- Moves sideways on one rail and carries a second slide that moves up and down.
- Datum: midway between the two runners of the sideways rail, on their faces.
- Runners: 18 mm to each side. Each has four M3 threads, 15 mm across by 20 mm high and 3.5 mm deep.
- Fixed stops: their near faces are 229 mm apart. Travel between them is 119 mm.
- In front: two upright rails, 95 mm long, 40 mm to each side and centred 1.5 mm above the datum. They are screwed (M3) at the middle and 40 mm above and below.
- Behind: a nut block with two M3 threads, 34 and 44 mm up.
- On top, 49 mm up: a motor mount with screws (M4) 28 mm to each side.
- The upper slide's lower edge must stop at 38 mm below the datum. The slide's middle, 44 mm wide, passes 2 mm in front of the plate.
- Load: about 2 kg in front, and up to 180 N from either screw. 60 a year.

Two slides at right angles bolt to the two faces of this plate, so flat, parallel faces matter most. It is milled from aluminium 6061-T6 in three set-ups.

The width follows from the stops: 229 - 119 = 110 mm. The height of 95 mm supports the upright rails over their full length and puts the top edge where the motor mount sits. At 8 mm thick, the plate leaves 2 mm on each side of the M4 threads in that edge.

Screws for the runners and the nut block enter from the front, where the upper slide passes. Their heads therefore lie 3 mm deep, flush with the face. An M3 x 8 screw then reaches 3 mm into a runner's 3.5 mm thread without touching its floor.

Six M3 threads take the upright rails. A 3.98 mm hole near the lower edge holds a pressed 4 mm dowel, the lower stop of the upper slide.

CAD program (FreeCAD, mm):

```python
"""Carriage. x runs across, y up and z to the front.
The origin lies in the plane of the front face, 4 mm below the plate's lower edge.
That is 50 mm below the brief's datum and 8 mm in front of it."""

import FreeCAD as App
import Part
from FreeCAD import Vector

SIDES = (1, -1)
UP_RANGE = (-2, 55)
CARRIAGE_HALF = 55
CARRIAGE_U = (4, 99)
CARRIAGE_T = 8
LIFT_U = 29
LIFT_H = 30
LIFT_RAIL_X = 40
MGN9 = dict(w=9, h=6.5, pitch=20, block=(29, 20), high=10, holes=(10, 15), thread=3, floor=3, length=95)
MGN12 = dict(w=12, h=8, pitch=25, block=(35, 27), high=13, holes=(15, 20), thread=3.5, floor=3.5, length=220)
BEAM_U = 50
RUNNER_X = 18
ACROSS_SCREW = (89, 92)
NUT_BLOCK_SCREW_U = 5
CARRIAGE_SUNK = 3
MOUNT_SCREW_X = 28
DOWEL = (4, 24)
DOWEL_X = 16
PITCH = {3: 0.5, 4: 0.7, 5: 0.8, 6: 1, 8: 1.25, 10: 1.5, 12: 1.75}
CLEARANCE = {3: 3.4, 4: 4.5, 5: 5.5, 6: 6.6, 8: 9, 10: 11}
COUNTERBORE = {3: 6.5, 4: 8, 5: 10}
PRESS = 0.02  # by this the dowel's hole is tight
DOWEL_HOLE = DOWEL[0] - PRESS
UP = Vector(0, 0, 1)
REARWARD = Vector(0, 1, 0)


def facing(normal, points):
    """Places at these points whose z axis looks along normal."""
    return [App.Placement(Vector(*point), App.Rotation(UP, normal)) for point in points]


def at_height(z, points, normal=UP):
    return facing(normal, [(x, y, z) for x, y in points])


def corners_of(width, height, x=0, y=0):
    return [(x + i * width / 2, y + j * height / 2) for i in SIDES for j in SIDES]


def pair(x, y):
    return [(x, y), (-x, y)]


def drilled(part, places, diameter, depth):
    drill = Part.makeCylinder(diameter / 2, depth, Vector(0, 0, -depth))
    for place in places:
        part = part.cut(drill.transformed(place.toMatrix()))
    return part


def tapped(part, places, size, depth, pitch=None):
    """Blind threads, drilled three pitches deeper."""
    pitch = pitch or PITCH[size]
    part = drilled(part, places, size, depth)
    return drilled(part, places, round(size - pitch, 1), depth + 3 * pitch)


def counterbored(part, places, size, depth, sunk=None):
    part = drilled(part, places, CLEARANCE[size], depth)
    return drilled(part, places, COUNTERBORE[size], sunk or size + 0.4)


def slab(x, y, z):
    """A box between these limits."""
    return Part.makeBox(x[1] - x[0], y[1] - y[0], z[1] - z[0], Vector(x[0], y[0], z[0]))


def rail_screws(rail):
    """Every second hole of a rail takes a screw."""
    count = int(rail["length"] / rail["pitch"]) // 4
    return [2 * k * rail["pitch"] for k in range(-count, count + 1)]


CARRIAGE_MID = sum(CARRIAGE_U) / 2
LIFT_RAIL_SCREWS = [(side * LIFT_RAIL_X, CARRIAGE_MID + u) for side in SIDES for u in rail_screws(MGN9)]
RUNNER_SCREWS = [point for side in SIDES for point in corners_of(*MGN12["holes"], side * RUNNER_X, BEAM_U)]
NUT_BLOCK_SCREWS = [(0, ACROSS_SCREW[0] + side * NUT_BLOCK_SCREW_U) for side in SIDES]
LIFT_STOP = (DOWEL_X, LIFT_U - LIFT_H / 2 + UP_RANGE[0] - DOWEL[0] / 2)


def make_carriage():
    carriage = slab((-CARRIAGE_HALF, CARRIAGE_HALF), CARRIAGE_U, (-CARRIAGE_T, 0))
    carriage = drilled(carriage, at_height(0, LIFT_RAIL_SCREWS), 3, CARRIAGE_T)
    carriage = counterbored(carriage, at_height(0, RUNNER_SCREWS + NUT_BLOCK_SCREWS), 3, CARRIAGE_T, CARRIAGE_SUNK)
    carriage = drilled(carriage, at_height(0, [LIFT_STOP]), DOWEL_HOLE, CARRIAGE_T)
    return tapped(carriage, at_height(-CARRIAGE_T / 2, pair(MOUNT_SCREW_X, CARRIAGE_U[1]), REARWARD), 4, 10)


result = make_carriage()
Part.show(result)
```
